This bracket fixes the left front corner of a rack server to the rack post and carries a small housing with a monitor socket; slide rails take the weight, but it must hold 150 N pushing the server forwards. Measured outwards from the chassis side wall, back from the chassis front face and up from the underside, it meets M3 screw points in the wall 8 mm back at heights 25, 71 and 112, a post that starts 10 mm out with its hole line at 17.55 mm and holes at 5.7 and 21.6 mm high, and a bought captive M5 screw that presses into an 8 mm hole at the upper one. The housing covers heights 70 to 120 and takes 2.9 mm screws from behind, 12 mm out at heights 74.2 and 115.8, its cable runs back along the wall at height 93, the outer edge must lie 26.3 mm out within 3U, and 1,000 are needed a year.

The load acts at the rack screw, 15.7 mm out from the wall flange. I use 1.9 mm DC01 steel. If only the lowest 35 mm of the bend works, the stress is 150 x 15.7 / 21.1 = 112 MPa, and 1.21 mm sheet would reach about 280 MPa.

The piece is an L, cut by laser and bent once. One leg lies on the side wall with three 3.4 mm holes. The front plate is 132 mm high, inside the 133.35 mm of 3U. The lower rack hole is a 10 x 6.5 mm slot, which allows for post tolerance.

The housing screws sit where the plate bears on the post, so their holes are countersunk from behind and the heads lie flush. A 14 mm high notch through the bend lets the socket's cable pass from the housing to the side of the chassis. Powder coating comes last, with the press-in hole kept to size.

The model, in FreeCAD:

```python
"""Left ear.

x runs forwards, with the chassis front face at x = 711; y is 0 on the chassis's
centre line, with the outside of the left side wall at y = -215; z runs up from the underside.
"""

import math

import FreeCAD as App
import Part
from FreeCAD import Vector

EAR_T = 1.9
CLEAR = 3.4
LENGTH = 711
HALF = 215
DUCT_Z = 93
EAR_SPAN, RACK_HOLES, EAR_H, RACK_Z = 482.6, 465.1, 132, (5.7, 21.6)  # EIA-310, 3U
EAR_SCREW_X, EAR_SCREW_Z, KNOB_HOLE = 703, (25, 71, 112), 8
POD_SCREW_Y = 227
PORT_POD = (70, 120)
POD_INSET = 4.2

side = -1
pod = PORT_POD
X = Vector(1, 0, 0)

edge, face = EAR_SPAN / 2, LENGTH + EAR_T
bend_x, bend_y = LENGTH - EAR_T, side * (HALF + 2 * EAR_T)  # centre of the bend

# Bent sheet; the inside radius is one thickness
p1 = Vector(LENGTH - 21, side * (HALF + EAR_T), 2)
p2 = Vector(bend_x, side * (HALF + EAR_T), 2)
p3 = Vector(LENGTH, bend_y, 2)
p4 = Vector(LENGTH, side * 225, 2)
p5 = Vector(face, side * 225, 2)
p6 = Vector(face, bend_y, 2)
p7 = Vector(bend_x, side * HALF, 2)
p8 = Vector(LENGTH - 21, side * HALF, 2)
diagonal = Vector(math.sqrt(0.5), math.sqrt(0.5), 0)
inner_mid = Vector(bend_x, bend_y, 2) + diagonal * EAR_T
outer_mid = Vector(bend_x, bend_y, 2) + diagonal * (2 * EAR_T)
profile = Part.Wire([
    Part.LineSegment(p1, p2).toShape(),
    Part.Arc(p2, inner_mid, p3).toShape(),
    Part.LineSegment(p3, p4).toShape(),
    Part.LineSegment(p4, p5).toShape(),
    Part.LineSegment(p5, p6).toShape(),
    Part.Arc(p6, outer_mid, p7).toShape(),
    Part.LineSegment(p7, p8).toShape(),
    Part.LineSegment(p8, p1).toShape(),
])
angle = Part.Face(profile).extrude(Vector(0, 0, 118 - 2))

plate = Part.makeBox(EAR_T, edge - 220, EAR_H, Vector(LENGTH, side * edge, 0))
plate = plate.makeFillet(
    3, [e for e in plate.Edges if abs(e.tangentAt(e.FirstParameter).x) > 0.9]
)

# notch through the bend for the socket's cable
cable_way = Part.makeBox(
    face - (LENGTH - 6), 223 - HALF, 14, Vector(LENGTH - 6, side * 223, DUCT_Z - 14 / 2)
)

slot_y, slot_r = side * RACK_HOLES / 2, 6.5 / 2
slot_end = 10 / 2 - slot_r  # centre of each round end, from the middle
s1 = Vector(LENGTH, slot_y - slot_end, RACK_Z[0] - slot_r)
s2 = Vector(LENGTH, slot_y + slot_end, RACK_Z[0] - slot_r)
s3 = Vector(LENGTH, slot_y + slot_end, RACK_Z[0] + slot_r)
s4 = Vector(LENGTH, slot_y - slot_end, RACK_Z[0] + slot_r)
slot = Part.Wire([
    Part.LineSegment(s1, s2).toShape(),
    Part.Arc(s2, Vector(LENGTH, slot_y + 10 / 2, RACK_Z[0]), s3).toShape(),
    Part.LineSegment(s3, s4).toShape(),
    Part.Arc(s4, Vector(LENGTH, slot_y - 10 / 2, RACK_Z[0]), s1).toShape(),
])
rack_slot = Part.Face(slot).extrude(X * EAR_T)
knob_hole = Part.makeCylinder(
    KNOB_HOLE / 2, EAR_T, Vector(LENGTH, side * RACK_HOLES / 2, RACK_Z[1]), X
)
ear_screws = [
    Part.makeCylinder(CLEAR / 2, 5, Vector(EAR_SCREW_X, side * HALF, z), Vector(0, side, 0))
    for z in EAR_SCREW_Z
]

ear = angle.fuse(plate).removeSplitter()
for tool in [cable_way, rack_slot, knob_hole] + ear_screws:
    ear = ear.cut(tool)

# Pod screws, countersunk from the inner face
for z in (pod[0] + POD_INSET, pod[1] - POD_INSET):
    start = Vector(LENGTH, side * POD_SCREW_Y, z)
    ear = ear.cut(Part.makeCylinder(1.6, 5, start, X))
    ear = ear.cut(Part.makeCone(2.75, 0, 2.75, start, X))

result = ear.removeSplitter()
Part.show(result)
```
